Stacked 60 mm high, these sheets form the stator core of an eight-pole servo motor with twelve coils, one to a tooth, giving 13 N m at peak and running up to 5,000 rpm. About the shaft axis, the rotor is 62.4 mm across and needs at least 0.7 mm of air; the aluminium housing has a 106 H7 bore and must still grip the core at 90 °C; a 3 mm safety pin reaches 3.2 mm into the core from below, over a short length only; and the end insulators have 2.4 mm pegs on a 97 mm circle at 0 and 180°. Coils are wound in place by a needle 2 mm wide, and 171 sheets a motor make 855,000 a year.

Eight poles at 5,000 rpm give 333 Hz, so I choose 0.35 mm electrical steel, M270-35A, to hold down eddy losses. A progressive die is the only sensible tool for 855,000 sheets. They carry bonding varnish and leave the die as a pack.

The bore is 64 mm, for a gap of 0.8. The outside is 106.18 mm, to be shrunk into the heated housing. The teeth are 9 mm wide. The yoke needs half a tooth, 4.5 mm, and has 6.5 behind the middle of a slot. The slot mouths are 3 mm, so the needle passes.

One notch, 3.5 wide and 3.7 deep, takes the pin. It sits behind a tooth, where the yoke is deepest. Because the slots and the two 2.5 mm peg holes repeat after half a turn, most sheets can be stacked half a turn round. Only a few then have their notch below, and together they form a closed pocket round the pin.

The part in FreeCAD (millimetres):

```python
"""Stator lamination."""

import math
import FreeCAD as App
import Part
from FreeCAD import Vector

SHEET = 0.35
STATOR_D, STATOR_BORE, STATOR_SHRINK = 106, 64, 0.18  # shrunk in at 180 C; at 90 C the largest H7 bore still grips this pack by 0.06, and the smallest by 0.01
SLOTS, TOOTH_W, SHOE_R, YOKE_R, SLOT_MOUTH = 12, 9, 33.8, 45, 3  # the winding needle is 2 wide
HALF_SLOT = 180 / SLOTS
STACK_NOTCH_W = 3.5
STACK_NOTCH_DEPTH = 3.7
PEG_PCD = 97
PEG_HOLE_D = 2.5


def rise(run, angle):
    return run * math.tan(math.radians(angle))


def polar(radius, angle):
    return radius * math.cos(math.radians(angle)), radius * math.sin(math.radians(angle))


def circle_of(diameter, count):
    return [polar(diameter / 2, 360 * k / count) for k in range(count)]


PEGS = circle_of(PEG_PCD, 2)


def outline(corners):
    """A polygon."""
    points = [Vector(x, y, 0) for x, y in corners]
    return Part.Face(Part.makePolygon(points + points[:1]))


def shoe_edge(x):
    """The Y of the slot mouth's side at x."""
    return rise(x, HALF_SLOT) - SLOT_MOUTH / 2 / math.cos(math.radians(HALF_SLOT))


def across_slot(corners):
    """The mirror image of corners on the slot's other side, in reverse order."""
    return [polar(math.hypot(x, y), 2 * HALF_SLOT - math.degrees(math.atan2(y, x))) for x, y in corners[::-1]]


def slot_wall():
    """The slot between the first two teeth, from one shoe's lip round its floor to the other."""
    flank = TOOTH_W / 2
    side = [(SHOE_R, shoe_edge(SHOE_R)), (SHOE_R, flank), (YOKE_R, flank)]
    return [*side, (YOKE_R, rise(YOKE_R, HALF_SLOT)), *across_slot(side)]


def slot_corners():
    """The slot with its mouth, from inside the bore."""
    mouth = [(SHOE_R - 4, shoe_edge(SHOE_R - 4))]
    return [*mouth, *slot_wall(), *across_slot(mouth)]


def stack_notch():
    """Clocks the stack in the shrinking fixture, and takes the stator's pin."""
    corner = Vector(-STACK_NOTCH_W / 2, -STATOR_D / 2 - STACK_NOTCH_DEPTH, 0)
    notch = Part.makeBox(STACK_NOTCH_W, 2 * STACK_NOTCH_DEPTH, SHEET, corner)
    return notch.makeFillet(0.4, [e for e in notch.Edges if e.BoundBox.ZLength > SHEET / 2])


lamination = Part.makeCylinder((STATOR_D + STATOR_SHRINK) / 2, SHEET)
lamination = lamination.cut(Part.makeCylinder(STATOR_BORE / 2, SHEET))

slot = outline(slot_corners()).extrude(Vector(0, 0, SHEET))
cuts = [slot.rotated(Vector(0, 0, 0), Vector(0, 0, 1), 360 * k / SLOTS) for k in range(SLOTS)]
cuts.append(stack_notch())
cuts += [Part.makeCylinder(PEG_HOLE_D / 2, SHEET, Vector(x, y, 0)) for x, y in PEGS]

result = lamination.cut(cuts).removeSplitter()
Part.show(result)
```
